A twist shifter and its fixed grip must join by hand into one unit before they go on the bar. This ring makes the joint. Heights are from the fixed grip's end face.

Two plastic tubes reach into the ring with springy tongues of 12.3 mm radius, whose barbs reach 12.8 mm. The housing's six tongues come from above. Their barbs start at 6.5 mm and end at 4 mm, with backs at 60 degrees to the axis, and they have a square shoulder at 8.7 mm. The grip's three come from below, with barbs from 8.7 to 11.2 mm and backs at 45 degrees to the axis. Off the bar, the grip must pull off before the ring does.

A twist grip turns round the ring, in a bore of 14.45 to 14.6 mm radius, and rests on its upper end at 16 mm with 10 N, or more when the hand pushes. Its rubber lip has a radius of 15.8 mm from 1 mm up. Mud must not get in. 50,000 a year.

Barbs from both sides can share one ridge, so the ring is a plain turned shape with a ridge inside, from 6.5 to 8.5 mm at 12.35 mm radius. It holds each barb 0.45 mm deep. The ridge's lower face slopes at 60 degrees like the housing's barbs, and its upper face is square. The housing's shoulder lies 0.2 mm above it, so the ring can't be pushed further on.

Acetal suits it: it gives a little at the snap, springs back, and lets the twist grip slide on its end with little wear. It is injection moulded and parted at the ridge inside and at the flange outside, with draft away from both.

Elsewhere the bore leaves 0.1 mm round the barbs. The wall is 1.2 to 1.4 mm and stays clear of the twist grip's bore. At the foot a flange 2 mm high and 30.4 mm across stands inside the rubber lip. The gap between them is 0.6 mm wide at its mouth: it holds back coarse dirt, but wet mud can pass. So the ring's outside must be coated thickly with silicone grease before it goes in, to fill the room between it and the twist grip.

CAD program (CadQuery, mm):

```python
"""Catch ring."""

from math import radians, tan
import cadquery as cq

DRAFT = 0.6
SLOPE = tan(radians(DRAFT))
PLAY = 0.1
TONGUE_R = 12.3
BARB_R = 12.8
RIDGE_LOW, RIDGE_HIGH, CATCH_H, CATCH_R, CATCH_FLANGE, CATCH_FLANGE_R = 6.5, 8.5, 16, 14.3, 2, 15.2
HOUSING_BACK = 60


def turned(*points):
    """A solid of revolution about z, from (radius, height) corners."""
    return cq.Workplane("XZ").polyline(points).close().revolve(360, (0, 0, 0), (0, 1, 0))


inside, ridge = BARB_R + PLAY, TONGUE_R + PLAY / 2
back = [(r, RIDGE_LOW - (r - TONGUE_R) / tan(radians(HOUSING_BACK))) for r in (ridge, inside)]
ring = turned((inside + RIDGE_LOW * SLOPE, 0), (CATCH_FLANGE_R, 0), (CATCH_FLANGE_R, CATCH_FLANGE), (CATCH_R, CATCH_FLANGE),
              (CATCH_R - (CATCH_H - CATCH_FLANGE) * SLOPE, CATCH_H), (inside + (CATCH_H - RIDGE_HIGH) * SLOPE, CATCH_H),
              (inside, RIDGE_HIGH), (ridge, RIDGE_HIGH), *back)

result = ring
```
